A motorised slide shifts a welding head by at least 80 mm, upright or crosswise. This is its moving block. Heights count from the back of the slide's bed.

- The bed is 15 mm thick and 140 mm wide; its end blocks leave 200 mm between them.
- Two 20 mm guide rods lie 38 mm up, 45 mm to each side of the middle. Plain bushes for them are 24 mm outside and 32 mm long.
- A Tr16 screw lies between the rods at the same height. Its nut is 28 mm across and 40 mm long; a 6.1 mm hole in its side, 3 mm deep and halfway along, takes the tip of an M6 set screw.
- The drive motor beyond one end reaches 73 mm up; whatever is mounted on the carriage must be able to pass above that height.
- The next unit bolts on with four M8 screws in a 70 mm square.
- Load: 35 kg, centred 230 mm beyond the mounting face.
- Flux dust; 80 a year.

Length is a trade between travel and steadiness. At 100 mm the block moves 100 mm between the end blocks, and bushes pressed in behind a wiper at each end have their middles 60 mm apart. The load acts 267 mm from the rods: 343 N × 0.267 m = 92 N m, or about 770 N on each bush. On 20 x 32 mm that is 1.2 MPa.

The mounting face is 75 mm up, 2 mm above the motor, and the underside clears the bed by 2 mm. The block is as wide as the bed, 140 mm.

The nut sits in a 28 mm pocket, 40 mm deep, open at one end, and a set screw from the mounting face holds it. In an upright slide, with the pocket's mouth down, the block rests on the nut, but the set screw still keeps the round nut from turning, and pulls the block down if the bushes stick. Crosswise, it also takes the thrust in one direction. The M8 threads are 17 mm deep and end above the rod bores.

6061-T6 keeps the moving mass low. The block is milled from plate, because the bores must be parallel, then reamed for the bushes and anodised.

With the bushes flush with the ends of the block, nothing would keep flux dust out of them. So each rod bore has a recess at both ends, 26 mm wide and 4 mm deep, for a 20 x 26 x 4 mm wiper, with the bushes pressed in behind. Flush bushes would have their middles 68 mm apart and bear about 680 N each; the wipers cost 8 mm of that spacing and about 90 N a bush, but no travel.

The part in CadQuery (millimetres):

```python
"""Slide carriage."""

import cadquery as cq

PITCH = {3: 0.5, 4: 0.7, 5: 0.8, 6: 1, 8: 1.25, 10: 1.5, 12: 1.75, 16: 2, 20: 2.5}
TAP_DRILL = {3: 2.5, 4: 3.3, 5: 4.2, 6: 5, 8: 6.8, 10: 8.5, 12: 10.2, 16: 14, 20: 17.5}
CARRIAGE_THREAD = 17
BED_W = 140
BED_T = 15
SLIDE_H = 75
CARRIAGE_L = 100
CARRIAGE_GAP = 2
SLIDE_AXIS = 38
ROD_Y = 45
SLIDE_BOLTS = 70
SLIDE_BUSH = (24, 32)
WIPER_SEAT = (26, 4)  # for a 20 x 26 x 4 wiper, outside each bush
SCREW_D = 16
SCREW_NUT = (28, 40)


def grid(across, along):
    return [(sx * across / 2, sy * along / 2) for sx in (-1, 1) for sy in (-1, 1)]


def tapped(body, points, size, depth):
    """A blind thread, drilled three pitches deeper."""
    return (
        body.pushPoints(points)
        .hole(size, depth)
        .pushPoints(points)
        .hole(TAP_DRILL[size], depth + 3 * PITCH[size])
    )


NUT_X = (SCREW_NUT[1] - CARRIAGE_L) / 2  # the upright carriage rests on its nut
RODS = [(-ROD_Y, 0), (ROD_Y, 0)]

back = cq.Workplane("YZ", origin=(-CARRIAGE_L / 2, 0, SLIDE_AXIS))
front = cq.Workplane("YZ", origin=(CARRIAGE_L / 2, 0, SLIDE_AXIS))
top = cq.Workplane("XY", origin=(0, 0, SLIDE_H))

carriage = (
    cq.Workplane("XY", origin=(0, 0, BED_T + CARRIAGE_GAP))
    .box(CARRIAGE_L, BED_W, SLIDE_H - BED_T - CARRIAGE_GAP, centered=(True, True, False))
    .copyWorkplane(back)
    .pushPoints(RODS)
    .circle(SLIDE_BUSH[0] / 2)
    .cutBlind(CARRIAGE_L)
    .moveTo(0, 0)
    .circle((SCREW_D + 2) / 2)
    .cutBlind(CARRIAGE_L)
    .moveTo(0, 0)
    .circle(SCREW_NUT[0] / 2)
    .cutBlind(SCREW_NUT[1])
    .pushPoints(RODS)
    .circle(WIPER_SEAT[0] / 2)
    .cutBlind(WIPER_SEAT[1])
    .copyWorkplane(front)
    .pushPoints(RODS)
    .circle(WIPER_SEAT[0] / 2)
    .cutBlind(-WIPER_SEAT[1])
)
carriage = tapped(carriage.copyWorkplane(top), grid(SLIDE_BOLTS, SLIDE_BOLTS), 8, CARRIAGE_THREAD)
carriage = carriage.pushPoints([(NUT_X, 0)]).hole(6, SLIDE_H - SLIDE_AXIS)

result = carriage
```
